The brush deck and the drying unit of a floor robot each hang on two pairs of parallel links, and this is the link. It joins two parallel 10 mm pins 180 mm apart and swings through about 21°. On each pin there are 7 mm between the neighbouring plate and the retaining clip, and a flanged polymer bush, 12 mm outside with a flange 18 across and 1 thick, goes there with it. The next link's centreline comes as near as 43 mm. A person standing on the raised drying unit loads one link with 2 kN along its length. Water, grit and detergent are constant. With eight in a robot, 6,400 are needed a year.

At 6,400 a year one flat shape for all eight places pays. It is cut by laser from 5 mm S235 and powder-coated. The bush seats are drilled and reamed in a jig, because parallel motion depends on every link having the same 180 mm.

Thickness follows from the pins: 5 mm of link and 1 mm of bush flange leave 1 mm of float in the 7 mm gap.

The link is 28 mm wide with full round ends. Round the 12 mm seat that leaves 8 mm of steel on each side, so 2 kN gives 2,000 / (16 × 5) = 25 MPa. The bush sees 2,000 / (10 × 5) = 40 MPa. Buckling across the plate would need about 19 kN. The ends also cover the bush's 18 mm flange, and neighbouring links keep 15 mm apart.

The part in FreeCAD (millimetres):

```python
"""Link."""

import FreeCAD as App
import Part
from FreeCAD import Vector

PLATE = 5
BUSH_D = 12
EYE_R = 14
LINK = 180


def bore(d, x):
    return Part.makeCylinder(d / 2, 2 * PLATE, Vector(x, 0, -PLATE))


z = -PLATE / 2
outline = Part.Wire([
    Part.LineSegment(Vector(0, -EYE_R, z), Vector(LINK, -EYE_R, z)).toShape(),
    Part.Arc(Vector(LINK, -EYE_R, z), Vector(LINK + EYE_R, 0, z), Vector(LINK, EYE_R, z)).toShape(),
    Part.LineSegment(Vector(LINK, EYE_R, z), Vector(0, EYE_R, z)).toShape(),
    Part.Arc(Vector(0, EYE_R, z), Vector(-EYE_R, 0, z), Vector(0, -EYE_R, z)).toShape(),
])
part = Part.Face(outline).extrude(Vector(0, 0, PLATE))
part = part.cut([bore(BUSH_D, 0), bore(BUSH_D, LINK)])

result = part
Part.show(result)
```
